- Closes one long side of a bench instrument's base and the outer strip of its underside. Millimetres: x outward from the middle plane, y forward from the rear face, z up from the bench.
- Chassis wall: outer face at x 142. Two keyholes (4.8 slot, 9 entry lying 8 further back) hold at y 50, z 84 and y 440, z 60. Two 3.9 holes at y 50, z 165 and y 335, z 145 are reached from inside.
- Outer skin flush with its neighbours: x 165, underside rising from z 4 at the middle to 7.5 at the side, lower corner radius 40.
- Rear panel ends at x 151.75, and at x 122.75 underneath. Its flat face has a lower edge rising from z 18.25 at the middle to 22.75 at the side, with a corner radius of 17.75; from there the skin slopes out to its full outline over the first 8 of y. The front cover's rim lies on the plane y + z = 564.5. The upper housing starts at z 184.5.
- Mains parts inside: flame class V-0. Wiped with 70% ethanol.
- 3,000 a year.

The cover is a large, curved, visible skin that must be V-0, so I mould it in a flame-retardant PC-ABS rated V-0 at 2 mm or thinner; plain PC-ABS isn't V-0. The wall is an even 3 mm, except in the bevel along the rear edge, where it is about 2.5 mm. The mould opens sideways. The underside rises by about 2° toward the outside, and that slope is its draft.

Four bosses, 8 mm in diameter, reach 20 mm from the skin's inside to the chassis wall. They set the distance and take all the fixings, so nothing shows outside. Two carry shouldered screws that hook into the keyholes when the cover slides 8 mm forward. The other two take 3.5 mm tapping screws from inside, which stop it sliding back. Each boss is cored with a 2.8 mm hole over its full length, which thins the lump behind the skin. Its wall is still nearly as thick as the skin, so a faint sink mark may show. The bosses have 1° of draft and their holes 0.5°.

The edges stop short of the rear panel, front cover and upper housing by about 0.5 mm, so small errors in size don't make the covers touch.

CAD program (build123d, mm):

```python
"""Side cover left, as seen from the rear. It lies at negative x, so the brief's outward x is -x here."""

from functools import cache
from math import radians, tan
from build123d import *

X, Y, Z = Vector(1, 0, 0), Vector(0, 1, 0), Vector(0, 0, 1)
CUT = Mode.SUBTRACT
STAND = (Align.CENTER, Align.CENTER, Align.MIN)
HALF, BOTTOM, SEAM, WALL, GAP = 165, 4, 184, 3, 0.5
CROWN, CORNER, BEVEL, SPLIT_X = 3.5, 40, 8, 123
PANEL = (152, 18, 4.5, 18)  # half width, lower edge, crown, corner radius
COVER_SCREWS = [(50, 165), (335, 145)]
COVER_HOOKS = [(50, 84), (440, 60)]
SIDE = 142
FRONT = Plane((0, 568, 13.5), x_dir=-X, z_dir=Y + Z)
CAP = 12


def on(points, way=Z):
    return Locations(*[Plane(p, z_dir=way).location for p in points])


def block(xs, ys, zs, mode=Mode.ADD):
    with Locations((min(xs), min(ys), min(zs))):
        Box(*(abs(b - a) for a, b in (xs, ys, zs)), align=Align.MIN, mode=mode)


def peg(points, way, d, length, draft=0, mode=Mode.ADD):
    with on(points, way):
        if draft:
            Cone(d / 2, d / 2 - length * tan(radians(draft)), length, align=STAND, mode=mode)
        else:
            Cylinder(d / 2, length, align=STAND, mode=mode)


def bore(points, way, d, depth, draft=0):
    peg(points, way, d, depth, draft, CUT)


def across(y):
    """The x, z plane at y; its normal points to the rear."""
    return Plane.XZ.offset(-y)


def bowl(half, low, crown, r):
    """The base's outline seen from the rear, running on above the seam."""
    with BuildSketch() as sketch:
        with BuildLine():
            Polyline((-half, low + crown), (-half, SEAM + 20), (half, SEAM + 20), (half, low + crown))
            ThreePointArc((half, low + crown), (0, low), (-half, low + crown))
        make_face()
        fillet(sketch.vertices().sort_by(Axis.Y)[:2], r)
    return sketch.sketch


def panel_outline(grow=0):
    half, low, crown, r = PANEL
    return bowl(half + grow, low - grow, crown, r + grow)


@cache
def hull(inset):
    """The base's solid body, so far under its skin."""
    section = across(BEVEL + 0.4 * inset) * bowl(HALF - inset, BOTTOM + inset, CROWN, CORNER - inset)
    with BuildPart() as part:
        loft([across(inset) * panel_outline(), section], ruled=True)
        extrude(section, 600, dir=Y)
    return part.part


@cache
def make_side_cover_right():
    with BuildPart() as part:
        add(hull(0))
        add(hull(WALL), mode=CUT)
        block((SPLIT_X + GAP / 2, 200), (-1, 600), (0, SEAM), Mode.INTERSECT)
        extrude(across(-1) * panel_outline(GAP / 2), 20, dir=Y, mode=CUT)
        split(bisect_by=FRONT.offset(-CAP - GAP), keep=Keep.BOTTOM)
        peg([(HALF - WALL, *p) for p in COVER_SCREWS + COVER_HOOKS], -X, 8, HALF - WALL - SIDE, 1)
        bore([(SIDE, *p) for p in COVER_SCREWS + COVER_HOOKS], X, 2.8, HALF - WALL - SIDE, 0.5)
    return part.part


result = make_side_cover_right().mirror(Plane.YZ)
```
